In a three-stage cart reducer, this shaft takes the drive from the second gear and passes it to the last one. Positions run from the case's joint face, positive toward the motor. Cylindrical roller bearings of 30 x 62 x 16 mm have their inner faces at +68 and -68. The second gear has 80 teeth of module 1.5, a 35 mm bore, and sits from 0 to +30. The last gear has 66 teeth of module 2.5 with a 12° left-hand helix; it lies from -60 to -10, with its centre 108.6 mm away. Torque is 163 N m steady and 407 N m at peak, in both directions, at 94 rpm in oil. The second gear pushes along the shaft with 1.4 kN. One per reducer, 60 a year.

The centre distance leaves 19 teeth for the pinion, small enough to cut straight on the shaft. At peak the teeth carry 407 / 0.0243 = 16.8 kN over 50 mm of common width. That is too much for soft flanks to bear for long, so the steel is 16MnCr5, hobbed and case-hardened. The teeth run 2 mm past the gear at each end.

The body beside them is 39 mm, below their 42.3 mm root, so the hob runs out freely. It also makes the second gear's shoulder at 0.

That gear's seat is 0.04 mm oversize. At a friction of 0.12 the press fit holds about 600 N m; the 10 mm key alone would be pressed with some 500 MPa at peak. A circlip groove at +30 keeps the gear home when its thrust reverses.

Beyond it the shaft drops to 34 mm, so the gear slides over. That is a low shoulder for the bearing, so the step stops at 65.5 mm and leaves room for a 2.5 mm support washer.

CAD program (CadQuery, mm):

```python
"""Third pinion shaft."""

import math
import cadquery as cq

UP = (0, 0, 1)
RIGHT = (1, 0, 0)
GEAR_FIT = 0.04
BEARING_FIT = 0.02
SECOND_KEY = (10, 8, 25, 5, 3.3)
HELIX, PRESSURE_ANGLE, BACKLASH, PINION_OVER = 12, 20, 0.08, 2
SECOND = (1.5, 20, 80, (0, 30), -1)
THIRD = (2.5, 19, 66, (-60, -10), 1)


def pitch_r(module, teeth):
    return module * teeth / math.cos(math.radians(HELIX)) / 2


SECOND_BORE = 35
SECOND_GROOVE = (33, 1.6, 3)
BEARING_NJ206 = (30, 62, 16)
BEARINGS_AT = 68
MIDDLE_SUPPORT = (30, 42, 2.5)
THIRD_BODY, EDGE_BREAK = (39, 34), 0.2  # the shafts' shoulders, whose edges are only broken


def half_section(points):
    """A turned outline, given as (diameter, z)."""
    return cq.Workplane("XZ").polyline([(d / 2, z) for d, z in points]).close()


def stepped(start, steps, lead=1):
    """A shaft's outline from its steps (diameter, z where it ends), with a chamfer on every outer corner."""
    points, before, z = [], 0, start
    for (d, end), (after, _) in zip(steps, [*steps[1:], (0, 0)]):
        edge = EDGE_BREAK if d in THIRD_BODY else lead
        rise, fall = ((d - other) / 2 if d - other <= 1.5 * edge else min(edge, (d - other) / 4) for other in (before, after))
        points += [(d - 2 * rise, z), (d, z + rise)] if rise > 0.1 else [(d, z)]
        points += [(d, end - fall), (d - 2 * fall, end)] if fall > 0.1 else [(d, end)]
        before, z = d, end
    return [point for point, last in zip(points, [(0, 0), *points]) if math.dist(point, last) > 1e-6]


def key_seat(key, d, z):
    """Where a key lies on a shaft along z: on its +x side."""
    return cq.Plane(origin=(d / 2 - key[3], 0, z), xDir=UP, normal=RIGHT)


def shaft_keyway(key, d, z):
    return cq.Workplane(key_seat(key, d, z)).slot2D(key[2], key[0]).extrude(key[1])


RELIEF_W, NARROW_RELIEF, RELIEF_DEPTH = 2, 1.3, 0.3  # DIN 509 run-out at each ground shoulder; narrow under a support washer
CENTRE_DEPTH = 6  # 60 degree centre holes


def relief(d, z, way, width=RELIEF_W):
    """The groove (diameter, start, width) in a seat of diameter d that runs from its shoulder at z toward way."""
    return d - 2 * RELIEF_DEPTH, z if way > 0 else z - width, width


def shaft(start, steps, grooves, keyways):
    end, mouth = steps[-1][1], 2 * CENTRE_DEPTH * math.tan(math.radians(30))
    outline = [(0, start + CENTRE_DEPTH), (mouth, start), *stepped(start, steps), (mouth, end), (0, end - CENTRE_DEPTH)]
    part = half_section(outline).revolve(360, (0, 0, 0), (0, 1, 0))
    for d, z, width in grooves:
        ring = half_section([(d, z), (d + 10, z), (d + 10, z + width), (d, z + width)])
        part = part.cut(ring.revolve(360, (0, 0, 0), (0, 1, 0)))
    for keyway in keyways:
        part = part.cut(shaft_keyway(*keyway))
    return part


def twist(module, teeth, hand, length):
    """Degrees by which helical teeth turn over a length."""
    return math.degrees(hand * length * math.tan(math.radians(HELIX)) / pitch_r(module, teeth))


def helical_teeth(module, teeth, z0, z1, hand):
    """An involute wheel from z0 to z1; at z0 a tooth points along +x."""
    r = pitch_r(module, teeth)
    alpha = math.atan(math.tan(math.radians(PRESSURE_ANGLE)) / math.cos(math.radians(HELIX)))
    base, tip, root = r * math.cos(alpha), r + module, r - 1.25 * module

    def half_tooth(radius):
        roll = math.acos(min(base / radius, 1))
        return math.pi / 2 / teeth - BACKLASH / 2 / r + math.tan(alpha) - alpha - math.tan(roll) + roll

    def polar(radius, angle):
        return radius * math.cos(angle), radius * math.sin(angle)

    radii = [root + (tip - root) * k / 5 for k in range(6)]
    profile = cq.Workplane("XY", origin=(0, 0, z0)).moveTo(*polar(root, -half_tooth(root)))
    for k in range(teeth):
        middle, following = 2 * math.pi * k / teeth, 2 * math.pi * (k + 1) / teeth
        rising = [polar(radius, middle - half_tooth(radius)) for radius in radii]
        falling = [polar(radius, middle + half_tooth(radius)) for radius in radii[::-1]]
        profile = (
            profile.spline(rising[1:], includeCurrent=True)
            .threePointArc(polar(tip, middle), falling[0])
            .spline(falling[1:], includeCurrent=True)
            .threePointArc(polar(root, (middle + following) / 2), polar(root, following - half_tooth(root)))
        )
    return profile.close().twistExtrude(z1 - z0, twist(module, teeth, hand, z1 - z0))


def pinion_faces(stage):
    return stage[3][0] - PINION_OVER, stage[3][1] + PINION_OVER


def circlip_groove(stage, groove):
    """The groove (diameter, start, width) at the free face of a stage's gear."""
    return groove[0], stage[3][1], groove[1]


MIDDLE_JOURNAL = BEARING_NJ206[0] + BEARING_FIT
MIDDLE_END = BEARINGS_AT + BEARING_NJ206[2]
MIDDLE_STEP = BEARINGS_AT - MIDDLE_SUPPORT[2]
THIRD_SHAFT = (-MIDDLE_END, [(MIDDLE_JOURNAL, -BEARINGS_AT), (THIRD_BODY[0], SECOND[3][0]), (SECOND_BORE + GEAR_FIT, SECOND[3][1] + sum(SECOND_GROOVE[1:])), (THIRD_BODY[1], MIDDLE_STEP), (MIDDLE_JOURNAL, MIDDLE_END)],
               [relief(BEARING_NJ206[0], -BEARINGS_AT, -1), relief(BEARING_NJ206[0], MIDDLE_STEP, 1, NARROW_RELIEF), relief(SECOND_BORE, SECOND[3][0], 1), circlip_groove(SECOND, SECOND_GROOVE)],
               [(SECOND_KEY, SECOND_BORE, sum(SECOND[3]) / 2 + 1)])

result = shaft(*THIRD_SHAFT).union(helical_teeth(THIRD[0], THIRD[1], *pinion_faces(THIRD), THIRD[4]))
```
